Above the battery of a delivery robot, something has to carry the motor driver and two circuit boards, and close the battery's space from above. Take the floor plate's top as zero height and the robot's centre as origin. The pack is 148 mm long and 146 wide, its top is at 76 mm, and 6 mm of squeezed foam lies on it. M4 threads wait at x ±65, y ±90. Four more, at x ±45, y ±90, take the screws of the tray that presses the pack up from below; they go right through the floor plate and are to be left open above. From y 88 outward, a way 61 mm wide about x = 0 must stay open for the axles. Bars of 16 mm stand at x −126 and 147, y ±92. The driver's holes are 140 by 76 mm about x = 3; the boards' are 70 by 130 about −126 and 102 by 130 about 148. Plugs go in from above with about 20 N. We need 1,000 a year.

A hat section does both jobs in one sheet: legs beside the pack, feet on the floor plate, and a roof whose underside is at 82 mm, on the foam. The legs leave 150 mm between them for the 146 mm pack.

The roof runs past the legs, from x −170 to 208, to reach both boards. It is 142 mm wide there and so passes between the bars. A 20 N plug push at the far end gives 20 × 132/95 = 28 MPa.

I choose 2 mm aluminium 5052: it bends at a 2 mm inside radius, takes clinched nuts and standoffs, and weighs about 0.45 kg where steel would weigh 1.3. The nuts and standoffs mean that the driver and boards are screwed down from above with nothing to hold below.

It is laser-cut, then the feet are bent before the legs. The feet are notched 61 mm wide for the axles.

The model, in build123d:

```python
"""Board shelf. A hat over the battery, which the tray presses up into it; it carries the driver and two boards."""

from build123d import *

SIDES = (-1, 1)  # left, right
CLEAR = {3: 3.4, 4: 4.5, 5: 5.5, 6: 6.6, 8: 9}  # ISO 273 clearance holes
FLOOR_Z = 41
FLOOR_T = 12
FLOOR_TOP = FLOOR_Z + FLOOR_T
WHEEL_Y = 180
AXLE_WAY = (61, 88)  # width and inner edge of the notch through which axle, clamp, lead and plug drop out
BATTERY = (148, 146, 95)
PAD_SQUEEZED = 6
TRAY_Z = 26
TRAY_T = 2
TRAY_PITCH = (90, 180)
BATTERY_Z = TRAY_Z + TRAY_T + PAD_SQUEEZED
BATTERY_TOP = BATTERY_Z + BATTERY[2]
SHELF_T, SHELF_X, SHELF_Y, SHELF_LEG_X, SHELF_PITCH = 2, (-170, 208), 76, 76, (130, 180)
SHELF_TOP = BATTERY_TOP + PAD_SQUEEZED + SHELF_T
CLINCH_D = 5.4
MOTION_X, MOTION_BOARD, POWER_X, POWER_BOARD, BOARD_EDGE = -126, (80, 140), 148, (112, 140), 5
DRIVER_X = 3
DRIVER_PITCH = (140, 76)


def four(a, b, x=0, y=0):
    """The corners of a rectangle a by b about (x, y)."""
    return [(x + i * a / 2, y + j * b / 2) for j in SIDES for i in SIDES]


def pair(x, y):
    return [(x, -y), (x, y)]


def board_holes(size, x=0):
    return four(size[0] - 2 * BOARD_EDGE, size[1] - 2 * BOARD_EDGE, x)


BOARD_HOLES = board_holes(MOTION_BOARD, MOTION_X) + board_holes(POWER_BOARD, POWER_X)


def outline(*steps):
    """A sketch within corners (u, v), rounded corners (u, v, radius) and arcs [through, to]."""
    ends = [s[1] if isinstance(s, list) else s for s in steps]
    with BuildSketch() as sketch:
        with BuildLine():
            for here, step, there in zip(ends, (*steps[1:], steps[0]), (*ends[1:], ends[0])):
                if isinstance(step, list):
                    ThreePointArc(here[:2], step[0], there[:2])
                else:
                    Line(here[:2], there[:2])
        make_face()
        for u, v, radius in (e for e in ends if len(e) == 3):
            fillet(sketch.vertices().sort_by_distance((u, v, 0))[0], radius)
    return sketch.sketch


def bent(t, *path):
    """The section of sheet t thick whose middle follows a path of right angles; inside radius t."""
    points = [Vector(p) for p in path]
    ways = [(b - a).normalized() for a, b in zip(points, points[1:])]
    flanks = []
    for side in SIDES:
        flank = []
        for p, a, b in zip(points, (Vector(), *ways), (*ways, Vector())):
            q, turn = p + (a + b).rotate(Axis.Z, 90) * side * t / 2, a.cross(b).Z
            flank.append((q.X, q.Y, t if turn * side > 0 else 2 * t) if turn else (q.X, q.Y))
        flanks.append(flank)
    return outline(*flanks[0], *flanks[1][::-1])


def drill(plane, points, d, depth=None):
    """Holes in the piece being built, square to the plane: through all, or reaching depth to either side of it."""
    with BuildSketch(plane, mode=Mode.PRIVATE) as holes:
        with Locations(*points):
            Circle(d / 2)
    extrude(holes.sketch, amount=depth or 600, both=True, mode=Mode.SUBTRACT)


def prism(plane, sketch, length, both=False):
    with BuildPart() as body:
        extrude(plane * sketch, amount=length, dir=plane.z_dir, both=both)
    return body.part


def axle_ways():
    """The notches beside the wheels."""
    with BuildSketch() as ways:
        with Locations(*pair(0, (AXLE_WAY[1] + WHEEL_Y) / 2)):
            RectangleRounded(AXLE_WAY[0], WHEEL_Y - AXLE_WAY[1], 6)
    return ways.sketch


t, top = SHELF_T, SHELF_TOP - FLOOR_TOP
y, foot = SHELF_Y, SHELF_PITCH[1] / 2 + 7
with BuildPart() as shelf:
    add(prism(Plane.YZ, bent(t, (-foot, t / 2), (-y, t / 2), (-y, top - t / 2), (y, top - t / 2), (y, t / 2), (foot, t / 2)), SHELF_LEG_X, both=True))
    fillet([e for e in shelf.edges().filter_by(Axis.Z) if abs(e.center().Y) > foot - 1], 4)
    with BuildSketch(Plane.XY.offset(top - t)):
        with Locations((sum(SHELF_X) / 2, 0)):
            RectangleRounded(SHELF_X[1] - SHELF_X[0], 2 * y - 10, 5)
    extrude(amount=t)
    add(prism(Plane.XY, axle_ways(), t), mode=Mode.SUBTRACT)
    drill(Plane.XY, four(*SHELF_PITCH) + four(*TRAY_PITCH), CLEAR[4])
    drill(Plane.XY, BOARD_HOLES, 4.2)  # M3 self-clinching standoffs
    drill(Plane.XY, four(*DRIVER_PITCH, DRIVER_X), CLINCH_D)  # M4 self-clinching nuts

result = shelf.part
```
